This hollow motor shaft drives a strain wave gear at up to 3,500 rpm. Datum: front face of its front bearing; positions are rearward unless marked "ahead".

- Flexible bearing: 35.5 mm bore, 7.2 mm wide, from 5.5 to 12.7 mm ahead. The shaft must hold it oval, 0.25 mm out and in, centred within 0.02 mm, and bonded.
- In line on 30 mm bores: bearing 0 to 7, seal sleeve to 23, motor rotor to 44, spacer to 45, sliding-fit bearing to 52 mm.
- Brake hub: 29.5 mm bore, 52 to 65.8 mm, with flats 27.5 mm apart from 56.5 to 64 mm.
- A 0.5 mm shim, then a nut with M27 × 1 thread to 71.2 mm, tightened to 8 Nm. The shaft must be held meanwhile.
- A 22 mm tube passes through, turning slowly; a 22 × 28 × 4 mm seal closes the front gap.
- A snap ring of 38.6 mm bore surrounds the shaft just ahead of the datum.
- Torque: 1.6 Nm peak, 1.9 Nm in an emergency stop, then with about 300 N of thrust from the gear.
- 1,000 a year.

Centring matters more than torque here, so cam and shaft are one piece. It is turned from 42CrMo4 tube. The journals are ground, and the cam is then milled true to them.

The cam is 36.0 mm on its long axis, which pushes the bearing out 0.25 mm a side. The short axis is 34.96 mm, leaving 0.02 mm a side for the bond. A 38 mm collar stops the bearing.

The bore is 23 mm, 0.5 mm clear of the tube, and opens to 28 mm at the front for the seal. A 33 mm shoulder takes the clamped row and passes inside the snap ring. The front seat is 30.01 mm for a tight ring. From the rotor on it is 29.98 mm, so parts slide on.

Flats drive the brake hub. Two end slots take a tube key while the nut is tightened. The thread relief is thinnest, at 1.25 mm: the nut's 8 / (0.2 × 0.027) = 1,480 N gives 1,480 / 95 = 16 MPa there.

The model, in FreeCAD:

```python
"""Cam shaft. Motor shaft and elliptical cam in one. z runs rearward, and the datum, the front bearing's front face, is at z = 12."""

import FreeCAD as App
import Part
from FreeCAD import Vector

SLIP = 0.03                     # off the brake hub's seat and flats
TIGHT = 0.01                    # k5 seat of the located bearing
SNUG = 0.02                     # off a ground seat that a ring is pushed on by hand
BOND = 0.04                     # on the diameter of a bonded seat
EDGE = 0.3
LEAD = 0.5
SEAL_W = 4
MODULE = 0.25
FLEX_TEETH = 200
RIGID_TEETH = 202
WAVE = MODULE * (RIGID_TEETH - FLEX_TEETH) / 2
GEAR_LENGTH = 29.4
SHIELD_Z = 28
SPLINE_Z = SHIELD_Z - GEAR_LENGTH
FLEX_Z = SPLINE_Z + 0.5
CAM_D, CAM_Z, CAM_W = 35.5, FLEX_Z + 0.2, 7.2
SHAFT_BORE = 23
JOURNAL_D = 30
BALL_W = 7
COLLAR_D = 38
COLLAR_END_Z = 7.8
SHOULDER_D = 33
FRONT_BALL_Z, REAR_BALL_Z = 12, 57
NOSE_SEAL_D = 28
HUB_SEAT_D, HUB_SEAT_END_Z, FLATS_AF, FLATS_Z = 29.5, 75.5, 27.5, 68
NUT_THREAD_D = 27
RELIEF_D = 25.5
RELIEF_W = 2
SHAFT_END_Z = 83
KEY_SLOT_W, KEY_SLOT_DEPTH = 3, 1.5
STACK_Z = 35.5
ROTOR_Z = STACK_Z - 0.5


def contour(corners):
    """Points (radius, 0, z) of a turned contour. A corner is (diameter, z), or (diameter, z, chamfer)."""
    points = []
    for k, (d, z, *broken) in enumerate(corners):
        here = Vector(d / 2, 0, z)
        if not broken:
            points.append(here)
            continue
        for other in (corners[k - 1], corners[(k + 1) % len(corners)]):
            points.append(here + (Vector(other[0] / 2, 0, other[1]) - here).normalize() * broken[0])
    return points


def section(corners):
    """The half section of a turned piece."""
    points = contour(corners)
    return Part.Face(Part.makePolygon(points + points[:1]))


def band(bore, outside, start, end):
    """The half section of a plain ring, or of a groove."""
    return section([(bore, start), (outside, start), (outside, end), (bore, end)])


CAM_END_Z, CAM_BLANK_D = CAM_Z + CAM_W, CAM_D + 2 * WAVE + 0.5
JOURNAL_END_Z, FRONT_SEAT_D, REAR_SEAT_D = REAR_BALL_Z + BALL_W - 0.2, JOURNAL_D + TIGHT, JOURNAL_D - SNUG
CAM_AXES = (CAM_D / 2 + WAVE, CAM_D / 2 - WAVE - BOND / 2)      # the bearing bears on the long axis; the bond fills the rest
CAM_SHAFT = [(NOSE_SEAL_D, CAM_Z, EDGE), (CAM_BLANK_D, CAM_Z, 0.8), (CAM_BLANK_D, CAM_END_Z), (COLLAR_D, CAM_END_Z), (COLLAR_D, COLLAR_END_Z, EDGE),
             (SHOULDER_D, COLLAR_END_Z), (SHOULDER_D, FRONT_BALL_Z), (FRONT_SEAT_D, FRONT_BALL_Z), (FRONT_SEAT_D, ROTOR_Z - 1),
             (REAR_SEAT_D, ROTOR_Z - LEAD), (REAR_SEAT_D, JOURNAL_END_Z - 1), (HUB_SEAT_D - SLIP, JOURNAL_END_Z),
             (HUB_SEAT_D - SLIP, HUB_SEAT_END_Z, EDGE), (NUT_THREAD_D, HUB_SEAT_END_Z),
             (NUT_THREAD_D, SHAFT_END_Z, 0.7), (SHAFT_BORE, SHAFT_END_Z, EDGE), (SHAFT_BORE, CAM_Z + SEAL_W), (NOSE_SEAL_D, CAM_Z + SEAL_W)]

origin, axis = Vector(0, 0, 0), Vector(0, 0, 1)
part = section(CAM_SHAFT).revolve(origin, axis, 360)
relief = band(RELIEF_D, NUT_THREAD_D, HUB_SEAT_END_Z, HUB_SEAT_END_Z + RELIEF_W).revolve(origin, axis, 360)
part = part.cut(relief)

ellipse = Part.Ellipse(Vector(0, 0, 0), *CAM_AXES).toShape()
cam = Part.Face(Part.Wire(ellipse)).extrude(Vector(0, 0, CAM_W)).translated(Vector(0, 0, CAM_Z))
part = part.cut(Part.makeCylinder(COLLAR_D / 2, CAM_W, Vector(0, 0, CAM_Z)).cut(cam))

# flats that drive the brake's hub
flats_w, flats_l = FLATS_AF - SLIP, HUB_SEAT_END_Z - FLATS_Z
flats = Part.makeBox(COLLAR_D + 2, flats_w, flats_l, Vector(-COLLAR_D / 2 - 1, -flats_w / 2, FLATS_Z))
part = part.cut(Part.makeCylinder(COLLAR_D / 2, flats_l, Vector(0, 0, FLATS_Z)).cut(flats))

# slots for the tube key that holds the shaft while its nut is tightened
part = part.cut(Part.makeBox(COLLAR_D, KEY_SLOT_W, KEY_SLOT_DEPTH,
                             Vector(-COLLAR_D / 2, -KEY_SLOT_W / 2, SHAFT_END_Z - KEY_SLOT_DEPTH)))

result = part.removeSplitter()
Part.show(result)
```
